- Drip cover over one side of a rail robot's drive and battery; an equal half closes the other side.
- Datum: robot's centre, top of the chassis plate; x along the rail, y outward.
- Four M4 rubber mounts at x = ±152 and ±212, y = 112; tops at 17 mm.
- The box below ends at -166 mm.
- Through the roof: 56 mm housings at x = ±189, y = 0, up to 22 mm; a switch lead at x = 257, y = 32; wheel arms within x = ±122, swinging out to y = 135 from 6 mm upward.
- Carriages pass 34 mm up.
- End walls: aerial hoods on M4 rubber nuts (8 mm holes) at y = 66, heights -148 and -110. The plus x end also takes a 16 mm button at y = 60, height -55, and a cable at y = 20, height -126.
- Outer face: flat for a bonded panel; 12 mm service port at x = -154, height -48.
- 160 a year.

A large light shell at 160 a year doesn't repay an injection mould. Vacuum forming ABS in a hollow tool does it, and gives the outside its true size. The draw stretches the sheet to 2.6 times its area, so an average wall of 3 mm takes 8 mm sheet; 3 mm sheet would leave only 1.2 mm. The half is 142 mm deep, so a plug helps the sheet into the tool, the walls lean by 1 degree, and the outer edge is rounded to 12 mm.

Both halves come from the same tool: all openings are placed so that a half turned round fits the other side.

The shell is 562 mm long. Its roof is 22 mm above the datum, under the carriages, but the middle drops to 6 mm and leans down further outward, so the wheel arms can swing over its rim. A window 256 mm long, reaching 129 mm out, is routed there for the drive.

The lower edge is trimmed 1 mm above the box. Round notches clear the housings, and a slot from the centre edge lets the half slide in past the switch lead.

The model, in FreeCAD:

```python
"""Cover half, on the robot's -y side: outward is -y, and the top of the chassis plate is z = 290."""

import math
import FreeCAD as App
import Part
from FreeCAD import Vector

CLEAR = {3: 3.4, 4: 4.5, 5: 5.5, 6: 6.6, 8: 9, 10: 11, 12: 14}


def pair(x, y=0):
    return [(-x, y), (x, y)]


BOX_L = 610
BOX_W = 282
COVER_X, COVER_Y, COVER_Z, COVER_TOP, COVER_WALL, COVER_EDGE, COVER_DRAFT = 281, 142, 125, 312, 3, 12, 1
COVER_CHAMFER, NOTCH_X, NOTCH_Z = 45, 114, 296
WELL_X, WELL_Y = 128, 129  # the roof is open over the drive
COVER_SCREWS = [(152, 112), (212, 112)]
BUTTON_Y, BUTTON_Z, BUTTON_HOLE = 60, 235, 16.2
LEAD_HOLE, LIMIT_LEAD, AERIAL_LEAD = 12, (257, -32), (-20, 164)
PORT_AT, PORT_D = (-154, 242), 12
HOOD_SCREWS, WELL_NUT = [(y, z) for y in (-66, 66) for z in (142, 180)], (8, 12, 1.5)
CHASSIS_Z = 282
CHASSIS_T = 8
CHASSIS_TOP = CHASSIS_Z + CHASSIS_T
HOUSING_D = 56
CARRIAGE_X = 189


def corner(a, b, c, r):
    """Start, middle and end of the arc that rounds the corner b."""
    u, v = (a - b).normalize(), (c - b).normalize()
    half = u.getAngle(v) / 2
    return b + u * (r / math.tan(half)), b + (u + v).normalize() * (r / math.sin(half) - r), b + v * (r / math.tan(half))


def outline(points, y):
    """A wire at depth y through (x, z, r) points; r rounds the corner."""
    at = [Vector(p[0], y, p[1]) for p in points]
    arcs = [corner(at[k - 1], at[k], at[(k + 1) % len(at)], p[2]) for k, p in enumerate(points)]
    edges = []
    for arc, following in zip(arcs, arcs[1:] + arcs[:1]):
        edges.append(Part.Arc(*arc).toShape())
        edges.append(Part.LineSegment(arc[-1], following[0]).toShape())
    return Part.Wire(edges)


def both_sides(half):
    return half + [(-p[0], *p[1:]) for p in half[::-1]]


def moved_out(points, by):
    """An anticlockwise polygon with each side moved outward."""
    out = []
    for k, b in enumerate(points):
        a, c = points[k - 1], points[(k + 1) % len(points)]
        n, m = [Vector(q[1] - p[1], p[0] - q[0], 0).normalize() for p, q in ((a, b), (b, c))]
        det = n.x * m.y - n.y * m.x
        out.append((b[0] + by * (m.y - n.y) / det, b[1] + by * (n.x - m.x) / det))
    return out


COVER_LEAN = math.tan(math.radians(COVER_DRAFT))
ROOF_SCREWS = [(side * x, -y) for x, y in COVER_SCREWS for side in (-1, 1)]
WELL_NUTS = [(y, z) for y, z in HOOD_SCREWS if y < 0]


def cover_section(inset, y):
    """The cover's outline at depth y, moved inward by inset."""
    ramp = COVER_TOP - NOTCH_Z
    side = both_sides([(COVER_X, COVER_Z - 52), (COVER_X, COVER_TOP - COVER_CHAMFER), (COVER_X - COVER_CHAMFER, COVER_TOP), (NOTCH_X + ramp, COVER_TOP), (NOTCH_X, NOTCH_Z)])
    radii = [50 - inset, 32 - inset, 32 - inset, 18 - inset, 8 + inset]
    return outline([(*p, r) for p, r in zip(moved_out(side, -inset), radii + radii[::-1])], y)


def cover_form(wall=0):
    """The near half of the cover as it lies in its hollow tool; the rounded foot is trimmed off."""
    depth = COVER_Y - wall
    form = Part.makeLoft([cover_section(wall, 0), cover_section(wall + depth * COVER_LEAN, -depth)], True, True)
    rim = [e for e in form.Edges if e.CenterOfMass.y < -depth + 0.1]
    return form.makeFillet(COVER_EDGE - wall, rim)


cover = cover_form().cut(cover_form(COVER_WALL))
cover = cover.common(Part.makeBox(2 * BOX_L, BOX_W - 0.2, COVER_TOP + 1 - COVER_Z, Vector(-BOX_L, -BOX_W, COVER_Z)))

well = Part.makeBox(2 * WELL_X, 2 * WELL_Y, 40, Vector(-WELL_X, -WELL_Y, CHASSIS_Z))
well = well.makeFillet(10, [e for e in well.Edges if e.BoundBox.ZLength > 1])
cover = cover.cut(well)

holes = [Part.makeCylinder((HOUSING_D + 3) / 2, COVER_TOP - CHASSIS_TOP, Vector(x, y, CHASSIS_TOP)) for x, y in pair(CARRIAGE_X)]

# slides over the limit switch's lead
lead_x, lead_y = LIMIT_LEAD
lead_slot = Part.makeBox(LEAD_HOLE, -lead_y, 40, Vector(lead_x - LEAD_HOLE / 2, lead_y, CHASSIS_Z - 10))
lead_slot = lead_slot.fuse(Part.makeCylinder(LEAD_HOLE / 2, 40, Vector(lead_x, lead_y, CHASSIS_Z - 10))).removeSplitter()
holes.append(lead_slot)

holes += [Part.makeCylinder(CLEAR[4] / 2, COVER_TOP - CHASSIS_TOP, Vector(x, y, CHASSIS_TOP)) for x, y in ROOF_SCREWS]
holes += [Part.makeCylinder(WELL_NUT[0] / 2, 2 * BOX_L, Vector(-BOX_L, y, z), Vector(1, 0, 0)) for y, z in WELL_NUTS]
holes.append(Part.makeCylinder(LEAD_HOLE / 2, 9, Vector(COVER_X - 9, *AERIAL_LEAD), Vector(1, 0, 0)))

button_at = Vector(COVER_X - BUTTON_Y * COVER_LEAN, -BUTTON_Y, BUTTON_Z)
button_out = Vector(1, -COVER_LEAN, 0).normalize()
holes.append(Part.makeCylinder(BUTTON_HOLE / 2, 10, button_at - button_out * 9, button_out))

holes.append(Part.makeCylinder(PORT_D / 2, 9, Vector(PORT_AT[0], -COVER_Y + 9, PORT_AT[1]), Vector(0, -1, 0)))

for hole in holes:
    cover = cover.cut(hole)

result = cover.removeSplitter()
Part.show(result)
```
